A 10 mm stainless water pipe slopes down at 45 degrees between two upright cheek plates on a drone, and shakes with the pump's pulses. Design the piece that steadies it between its ends. The cheeks' inner faces are 30 mm apart with the pipe in the middle, and each cheek is 3 mm thick and has two holes for M3 screws, 9 mm either side of the pipe's axis on a line square to it. The hose's pull is taken elsewhere. The piece must slide on from the pipe's end before the joints are made, and it gets wet. One goes into each of 200 drones a year.

The pipe needs support sideways but no grip, so a plain block with a hole is enough. It is sawn from 6061 flat bar, drilled, tapped and anodised: 30 mm between the cheeks, 26 mm across the pipe and 14 mm along it.

The bore is 10.2 mm. That lets the block slide along the pipe during assembly and leaves only 0.1 mm all round for the pipe to move. A split clamp would grip harder, but it would add screws and could force the pipe out of line with its joints.

Two M3 threads in each side, 8 mm deep, take the cheeks' screws. With two screws a side the block keeps the pipe's 45 degree slope without any other locating feature. They sit 4 mm from the block's edges, and their drilled ends stop short of the bore. The block also ties the two cheeks together.

The part in CadQuery (millimetres):

```python
"""Pipe block. Steadies the inlet pipe between the cheeks. Origin in its middle; z runs along the sloping pipe, x from cheek to cheek"""

import cadquery as cq

SIDES = (1, -1)
PITCH = {3: 0.5, 4: 0.7, 5: 0.8, 6: 1.0, 8: 1.25}
CHEEK_GAP = 30
BLOCK_W = 26
BLOCK_L = 14
BLOCK_SCREW, BLOCK_BORE, BLOCK_THREAD = 9, 10.2, 8


def tap_blind(points, d, depth):
    """Tapped holes, drilled three pitches deeper than their thread."""
    return points.cboreHole(d - PITCH[d], d, depth, depth + 3 * PITCH[d])


part = (
    cq.Workplane("XY")
    .box(CHEEK_GAP, BLOCK_W, BLOCK_L)
    .faces(">Z")
    .workplane(origin=(0, 0, 0))
    .hole(BLOCK_BORE)
)
for side in (">X", "<X"):
    screws = (
        part.faces(side)
        .workplane(origin=(0, 0, 0))
        .pushPoints([(y * BLOCK_SCREW, 0) for y in SIDES])
    )
    part = tap_blind(screws, 3, BLOCK_THREAD)

result = part
```
